At the rear end of an aeroplane's foam fin a bore hides an electrical plug. A small closure keeps grass and dirt out and comes off by hand when the tail is unplugged.

What it meets, measured inward from the fin's flat end face:
- a bore 8.2 mm across in foam
- a groove in that bore, 9.1 mm across, from 2.7 to 6 mm deep
- the plug's leads, which loop back at 7.9 mm deep

The end face is about 15.6 mm across. It must hold against vibration and the propeller's wash, survive being pulled out many times, and not be lost to a light knock. No tools. The yearly need is 3,000.

The closure snaps in and out of soft foam, so it should be tough and smooth: PA6, injection-moulded. The mould parts along the axis to free the bead, and a slide hollows the inside.

A shank of 8.1 mm enters the 8.2 mm bore. Its bead is 9.0 mm across, so it squeezes the foam by 0.4 mm on each side on the way in and then rests freely in the 9.1 mm groove. Both flanks of the bead slope, so it also comes out. The shank is 6 mm long and stays 1.9 mm clear of the looped leads.

Outside, a flange 13 mm across and 1.4 mm thick stops it on the end face. It overlaps the bore by 2.4 mm on each side and still lies within the end face. A flange of 9 mm would overlap the bore by only 0.4 mm on each side, no more than the bead that the foam lets through, so a firm push could sink it into the bore and press the shank on the leads. A knob 5 mm across and 3.5 mm high gives two fingers a hold. The hollow runs up into the knob and keeps the walls near 1.3 mm, about as thick as the flange, so that they cool evenly.

The model, in CadQuery:

```python
"""Tail cap. Its bead snaps into the foam; it is pulled by its knob to reach the fin's plug. Origin: the face that bears on the fin's end; Z points out of the bore, so depths are negative."""

import cadquery as cq

BOND = 0.05  # clearance round the shank, which isn't glued
CAP_D, CAP_T, CAP_KNOB, CAP_SHANK, CAP_BEAD, FIN_BORE = 13, 1.4, (5, 3.5), 6, (2.7, 0.45), 8.2  # the flange is too wide to sink into the bore; bead: from the flange, high


def turned(outline):
    """An outline in radius and z, turned about Z."""
    return cq.Workplane("XZ").polyline(outline).close().revolve(360, (0, 0), (0, 1))


def cap_core(reach=1):
    top, inside = CAP_T + CAP_KNOB[1] - 1.4, FIN_BORE / 2 - 1.4
    return turned([(0, top), (1.2, top), (1.3, 0.8), (inside, -0.6), (inside + 0.1, -CAP_SHANK), (inside + 0.1, -CAP_SHANK - reach), (0, -CAP_SHANK - reach)])


knob, high, shank, (start, bead) = CAP_KNOB[0] / 2, CAP_T + CAP_KNOB[1], FIN_BORE / 2 - BOND, CAP_BEAD
cap = turned([(0, high), (knob - 0.6, high), (knob - 0.1, high - 0.5), (knob, CAP_T), (CAP_D / 2 - 0.1, CAP_T), (CAP_D / 2, 0), (shank, 0), (shank, -start),
              (shank + bead, -start - 0.7), (shank + bead, -start - 1.2), (shank - 0.3, -CAP_SHANK), (0, -CAP_SHANK)])

result = cap.cut(cap_core())
```
